After a pair of locking pliers is released, its release lever must lie back down in the handle by itself. A spring at the lever's pivot does this. Datum: the pivot's axis, x toward the lever's free end, y up from the handle's floor.

- Pivot pin: 3.9 mm.
- The lever is a channel, 8 mm wide inside. Its floor is 3.9 mm below the axis at x = 10.
- Ahead of the pivot the lever's floor has a slot 4.4 mm wide, through which the handle's floor can be reached, 6.1 mm below the axis at x = -8.
- The lever's free end lifts by 28° at each release.
- 25,000 releases, in oil and dust.
- It must fit without extra fasteners.
- Yearly need: 100,000.

A torsion spring round the pivot pin needs no fixing of its own. I coil it from 0.7 mm spring steel wire, nearly four turns at 5.4 mm mean diameter. The inside is 4.7 mm, so it stays clear of the 3.9 mm pin when winding shrinks it by about 0.1 mm. Outside, it reaches 3.05 mm from the axis and clears the lever's floor at 3.9 mm.

At 0.8 mm pitch the coil is 3.8 mm wide, narrower than the slot. The front leg passes through the slot and presses on the handle's floor. The rear leg presses on the lever's floor 10 mm behind the pin, so the two push the free end down.

The wire is about 73 mm long, counting a third of the legs. A swing of 28° therefore adds 206,000 × 0.7 × 0.49 / (2 × 73) = 480 MPa, modest for spring wire. The preload, set by the legs' free angle, is still to be tested.

The model, in CadQuery:

```python
"""Lever spring."""

import cadquery as cq

lever_wire, lever_coil_r, lever_coils, lever_pitch = 0.7, 2.7, 4, 0.8
front_leg, front_fall, rear_leg, rear_fall = 9.9, 20, 10, 5


def turned(point, angle):
    return (cq.Location((0, 0, 0), (0, 0, 1), angle) * cq.Location(point)).toTuple()[0]


lever_wind = 360 * lever_coils - front_fall - rear_fall
lever_rise = lever_pitch * lever_wind / 360
front_tip = turned((-front_leg, -lever_coil_r, -lever_rise / 2), front_fall)
rear_tip = turned((rear_leg, -lever_coil_r, lever_rise / 2), -rear_fall)

helix = cq.Wire.makeHelix(lever_pitch, lever_rise, lever_coil_r, cq.Vector(0, 0, -lever_rise / 2))
turns = helix.rotate(cq.Vector(0, 0, 0), cq.Vector(0, 0, 1), front_fall - 90).Edges()[0]
path = cq.Wire.assembleEdges(
    [
        cq.Edge.makeLine(cq.Vector(front_tip), turns.startPoint()),
        turns,
        cq.Edge.makeLine(turns.endPoint(), cq.Vector(rear_tip)),
    ]
)

result = (
    cq.Workplane(cq.Plane(origin=front_tip, normal=turned((1, 0, 0), front_fall)))
    .circle(lever_wire / 2)
    .sweep(path, transition="transformed")
)
```
